Job: carry coolant from the end of a finned lane to a slanted seam, where other fins turn it through a right angle. The plate is aluminium, its roof a clear window.

Take the datum where the lane's fins end, at the inner side wall; x runs with the flow, y across, in mm. Side walls stand at y = 0 and y = 32. The inner one ends in a half-round at x = 57, and beyond it a neighbouring set of fins reaches y = -0.4. The turning fins' edge is a straight line from (72.8, 0) to (80, 32). Depth is 4 under the window. The fins upstream are 0.2 thick with walls 2.5 apart.

Flow is about 0.6 l/min of glycol mix, up to 60 °C, with heat coming through the floor. Our fin press wants blanks close to the finished outline. Make 30 a year.

The flow stays straight here, so the fins run along x right up to the slanted seam and the turn happens beyond it.

I fold the mat from 0.2 mm 3003 aluminium with walls 2.5 mm apart, matching the fins upstream, in offset strips 2.5 mm long. It is brazed to the floor and 3.8 mm high, which leaves 0.2 under the window. Thirteen walls make 30.2 mm and leave 0.9 at each side wall; fourteen would be wider than the lane.

The blank has 32 strips, 80 mm. The mitre then trims it to 72.0 mm on the inner side and 78.8 on the outer, so little is wasted and the press gets the near-finished blank it wants. To cut thin fins without tearing them, the mat is filled with soluble wax, milled, and washed out.

A gap of 0.5 mm is left at both ends, for laying the mat in.

CAD program (CadQuery, mm):

```python
"""Narrow end mat.

Drawn in its own axes, not the brief's: y runs with the flow from the mat's upstream end (the brief's x = 0.5),
x from the middle of the outermost wall (the brief's y = 31) towards the inner side wall, z up from the floor.
"""

import cadquery as cq

PITCH_X, PITCH_Y = 25, 26.5
RIM_X, RIM_Y = 7.5 * PITCH_X, 5 * PITCH_Y
ARM_Y = 0.5 * PITCH_Y
UPPER_Y = 3 * PITCH_Y
BASE_T = 22
LAND = 10.5  # from a bolt line to the coolant
OPEN_X, OPEN_Y = RIM_X - LAND, RIM_Y - LAND
POCKET_DEPTH = 4
FLOOR_Z = BASE_T - POCKET_DEPTH
FIN_PITCH, STRIP_L = 2.5, 2.5
FIN_T, FIN_H = 0.2, POCKET_DEPTH - 0.2
MAT_GAP = 0.5  # to the walls and between mats
UPPER_SEAM = 91
MITRE_TIP = 6  # what the mitres leave of the turning mat at the corners
NARROW_MAT = (13, 100)
NARROW_END_MAT = (NARROW_MAT[0], 32)
TURNING_MAT = (12, 75)


def mat_width(mat):
    return (mat[0] - 1) * FIN_PITCH


def in_lane(mat, x, low, high):
    """Lays a mat from x on to the right, midway between two bolt lines."""
    return cq.Location((x, (low + high + mat_width(mat)) / 2, FLOOR_Z), (0, 0, -90))


TURN_X = OPEN_X - MAT_GAP - FIN_T - mat_width(TURNING_MAT)
NARROW_END_AT = in_lane(NARROW_END_MAT, UPPER_SEAM + MAT_GAP, UPPER_Y, RIM_Y)


def fin_strip(walls, shift):
    """One row of folds, across x."""
    uprights = [(shift + i * FIN_PITCH, FIN_H / 2) for i in range(walls)]
    spans = [(shift + (i + 0.5) * FIN_PITCH, FIN_T / 2 if i % 2 else FIN_H - FIN_T / 2)
             for i in range(-1, walls)]
    envelope = (
        cq.Workplane("XY")
        .box((walls - 1) * FIN_PITCH + FIN_T, STRIP_L, FIN_H, centered=False)
        .translate((-FIN_T / 2, 0, 0))
    )
    return (
        cq.Workplane("XZ")
        .pushPoints(uprights).rect(FIN_T, FIN_H).extrude(-STRIP_L)
        .pushPoints(spans).rect(FIN_PITCH + FIN_T, FIN_T).extrude(-STRIP_L)
        .intersect(envelope)
        .solids().val()
    )


def fin_mat(walls, strips):
    """Channels along y; every second row stands half a pitch aside."""
    folds = fin_strip(walls, 0), fin_strip(walls, FIN_PITCH / 2)
    first, *others = [folds[j % 2].moved(cq.Location((0, j * STRIP_L, 0))) for j in range(strips)]
    return cq.Workplane(obj=first.fuse(*others, glue=True))


def turning_zone(gap=0):
    """The turning fins' area on the plate; its edge from (root, ARM_Y + LAND) to (tip, OPEN_Y) is the slanted seam."""
    root, tip = TURN_X - gap, OPEN_X - MITRE_TIP - gap
    return (
        cq.Workplane("XY", origin=(0, 0, FLOOR_Z))
        .polyline([(root, ARM_Y + LAND), (root, ARM_Y - LAND), (tip, -OPEN_Y), (OPEN_X, -OPEN_Y),
                   (OPEN_X, OPEN_Y), (tip, OPEN_Y)])
        .close()
        .extrude(2 * FIN_H, both=True)
    )


def end_trim(place):
    """What the mitre takes off an end mat, in the mat's own coordinates."""
    return turning_zone(MAT_GAP).val().moved(place.inverse)


size = NARROW_END_MAT
trim = end_trim(NARROW_END_AT)

mat = fin_mat(*size).cut(trim)

result = cq.Workplane(obj=max(mat.solids().vals(), key=lambda s: s.Volume()))
```
